A toothed belt drives the wrist bend of a robot arm, and this plate carries its 1.5 kg motor and lets the belt be tensioned. From the wrist axis, the motor's axis is 97 behind and must shift by 3 mm; the flat face it lies on has four M4 threads, 57 and 92 behind and 38 to either side, and a cable window from 30 to 70 behind, 36 high, while the cover's inner wall runs 46 to either side and 137 behind, with rear corners of 38 radius. The cover's screw bosses, about Ø22, reach down beside the plate 135.5 behind on the middle line, and 30 behind at 44 to either side. A strap 2 thick on the same flat face holds the cable: its bar lies from 36 to 46 behind and reaches 35 to either side, and its Ø22 eye is centred 43 behind. The motor, with a 60 mm square flange 7 thick, a Ø50 pilot 3 high and four clearance holes for M5 on Ø70, hangs in a pocket below the plate where no key reaches its screws once it is in, the belt pulls with about 210 N at peak besides its tension, and 300 plates are needed yearly.

Because the motor's screws cannot be reached in the pocket, the plate is screwed to the motor first and both go in together. That puts the M5 threads in the plate. Steel 5 mm thick gives them five millimetres of thread and takes the 3 mm pilot. S235 is laser cut, tapped and zinc plated.

Four slots, 5 wide and 8 long, give the 3 mm of travel on M4 screws. The screws stand 38 to the side, clear of the belt.

The outline is 79 by 88. Its rear corners are cut off at a slant to follow the cover's rounded wall, and stay just under 2 mm clear of it with the plate fully back. At the front a notch 36 high keeps most of the cable window open and clears the strap's eye. Behind the pilot hole, where only 5 mm would be left and the cover's rear boss reaches in to 125 behind, the plate is open over 30 mm.

CAD program (OpenSCAD, mm):

```openscad
// J5 motor plate.

$fn = 96;

M5_FRAME = 60;
M5_PILOT = 50;  // diameter
M5_CIRCLE = 70;
M5_SCREW = 5;
BELT_CENTRES = 97;
J5_MOTOR = [-BELT_CENTRES, 0];
SLIDE_T = 5;
SLIDE_BOLTS = [for (x = [-92, -57], y = [-38, 38]) [x, y]];  // J5 motor plate, its screws well outside the belt
PLUG_WINDOW = [-70, -30, 36];  // in the belt case's floor, over the J5 motor's plug: from x, to x, height
STRAP_EYE = [-43, 0];
SLIDE_OUTLINE = [[-127, -28], [-99, -44], [-48, -44], [-48, 44], [-99, 44], [-127, 28]];  // clear of the belt cover's cast wall over the slots' whole travel
SLIDE_TRAVEL = 3;
SLIDE_GAP = 30;

module rounded(r) {
    offset(r = r) offset(delta = -r) children();
}

module slot(travel, d) {
    hull()
        for (x = [-travel / 2, travel / 2])
            translate([x, 0]) circle(d = d);
}

module motor_cutout() {
    circle(r = M5_PILOT / 2 + 0.2);
    translate([-M5_FRAME, -SLIDE_GAP / 2]) square([M5_FRAME, SLIDE_GAP]);
    // threads for the motor's screws
    for (angle = [45 : 90 : 315])
        rotate(angle) translate([M5_CIRCLE / 2, 0]) circle(d = M5_SCREW);
}

linear_extrude(SLIDE_T)
    difference() {
        rounded(3) polygon(SLIDE_OUTLINE);
        translate(J5_MOTOR) motor_cutout();
        translate(STRAP_EYE)
            rounded(5) square([PLUG_WINDOW[1] - PLUG_WINDOW[0], PLUG_WINDOW[2]], center = true);
        for (at = SLIDE_BOLTS)
            translate(at) slot(SLIDE_TRAVEL, 5);
    }
```
